Job: turn a Tr20x4 screw's rotation into the lift of a wheelchair seat, and be replaceable when worn.

The nut sits in an aluminium carrier. Take the carrier's seat face as zero, up being the way the seat rises. Above it is a bore of 28, and the carrier ends at +29; nothing may stand above that. Below it is an open pocket of 45. Four tapped M4 holes enter the seat face on radius 18, at 45° to the carrier's cross axes. A second nut follows on the screw with its upper face at −6.5, and needs at least 1 mm of air. Its rim has four flutes of 7.2, also on radius 18, for the heads of the M4 screws, which keep it from turning.

The carrier presses down with 1,500 N, up to 1,890 N when the seat leans, and 3,300 N at the upper end stop. At the lower stop it pulls up with as much. The screw turns at 168 rpm, with at most 5.7 N m, for about a tenth of the time, in grease. Annual quantity: 300.

A nut that slides under load on a steel screw should be the part that wears, so I use phosphor bronze, turned and threaded from bar.

The flange goes underneath, so the carrier's weight presses it against its seat and the screws carry no lift. It is 44 across and 5 thick, which leaves 1.5 to the following nut. At a stall it shears with 3,300 / (π × 28 × 5) = 7.5 MPa.

The body fills the 28 bore with 0.04 of play and ends flush with the carrier, 34 long in all. Less a 1 mm chamfer at each end, that leaves eight threads: 8 × 113 = 905 mm². The pressure is 2.1 MPa with a leaning seat and 3.6 at a stall.

Four 4.5 holes take the M4 screws. They hold the torque, 5.7 / 0.018 / 4 = 79 N each, and the pull at the lower stop, 3,300 / 4 = 825 N each, and they let the nut be changed.

CAD program (CadQuery, mm):

```python
"""Lift nut, flange down. z = 0 is the flange's lower face, 5 below the carrier's seat face.

Names in _AT are heights above the gear block that drives the screw; here they only set where the thread starts.
"""

from math import ceil, hypot, radians, tan
import cadquery as cq

PILOT_PLAY = 0.04
LEAD_IN, EDGE = 0.5, 0.3
CLEARANCE = {4: 4.5, 5: 5.5}
THRUST_H = 9
THRUST_AT = -7
HUB_AT = THRUST_AT + THRUST_H
HUB_L = 11
LINING_T = 1.5
PLATE_AT, PLATE_T = HUB_AT + HUB_L + LINING_T, 4
SCREW_LEAD = 4
TR_ROOT_GAP, TR_ANGLE = 1.4, 30
SHOULDER_AT = PLATE_AT + PLATE_T
SHOULDER_L = 2
RUNOUT_AT = SHOULDER_AT + SHOULDER_L
FOOT_BUFFER_T = 8
FOOT_BUFFER_AT = 14
CARRIER_AT = FOOT_BUFFER_AT + FOOT_BUFFER_T
SAFETY_AT = CARRIER_AT + 2
SAFETY_L = 12
SAFETY_GAP = 1.5
NUT_AT = SAFETY_AT + SAFETY_L + SAFETY_GAP
NUT_L, NUT_BORE, NUT_ROOT_D = 34, 16, 20.5
NUT_FLANGE_D, NUT_FLANGE_L, NUT_PILOT_D = 44, 5, 28
NUT_SCREW_R = 18


def chamfered(corners):
    """A turned contour as (diameter, z) points, from corners (diameter, z) or (diameter, z, chamfer)."""
    points = []
    for n, (d, z, *size) in enumerate(corners):
        if not size:
            points.append((d, z))
            continue
        for other_d, other_z, *_ in (corners[n - 1], corners[(n + 1) % len(corners)]):
            share = size[0] / hypot((other_d - d) / 2, other_z - z)
            points.append((d + (other_d - d) * share, z + (other_z - z) * share))
    return points


def half_section(corners):
    """The closed contour that is revolved about z."""
    return cq.Workplane("XZ").polyline([(d / 2, z) for d, z in chamfered(corners)]).close()


def helical_groove(root_d, crest_d, root_gap, angle, lead, start, turns):
    """The turns of a right-handed groove with straight flanks, whose middle crosses +x at z = start."""
    over_d = crest_d + (0.4 if crest_d > root_d else -0.4)
    half_mouth = root_gap / 2 + abs(over_d - root_d) / 2 * tan(radians(angle / 2))
    path = cq.Wire.makeHelix(lead, lead, root_d / 2)
    turn = half_section(
        [(root_d, -root_gap / 2), (over_d, -half_mouth), (over_d, half_mouth), (root_d, root_gap / 2)]
    ).sweep(path, isFrenet=True)
    return cq.Workplane("XY").newObject(
        [turn.val().moved(cq.Location((0, 0, start + n * lead))) for n in range(turns)]
    )


def nut_phase(at):
    """Where, below a nut whose foot stands at that station, the crest of the screw's thread crosses +x."""
    return (RUNOUT_AT + SCREW_LEAD / 2 - at) % SCREW_LEAD - SCREW_LEAD


def nut_groove(at, length):
    start = nut_phase(at)
    return helical_groove(NUT_ROOT_D, NUT_BORE, TR_ROOT_GAP, TR_ANGLE, SCREW_LEAD, start, ceil((length - start) / SCREW_LEAD + 0.5))


NUT_OUTSIDE = [(NUT_PILOT_D - PILOT_PLAY, NUT_L, LEAD_IN), (NUT_PILOT_D - PILOT_PLAY, NUT_FLANGE_L), (NUT_FLANGE_D, NUT_FLANGE_L, EDGE), (NUT_FLANGE_D, 0, EDGE)]
NUT_INSIDE = [(NUT_BORE, 0, 1), (NUT_BORE, NUT_L, 1)]

screw_holes = (
    cq.Workplane("XY")
    .polarArray(NUT_SCREW_R, 45, 360, 4)
    .circle(CLEARANCE[4] / 2)
    .extrude(NUT_FLANGE_L)
)

nut = (
    half_section(NUT_OUTSIDE + NUT_INSIDE)
    .revolve(360, (0, 0, 0), (0, 1, 0))
    .cut(screw_holes)
    .cut(nut_groove(NUT_AT, NUT_L), clean=False)
)

result = nut
```
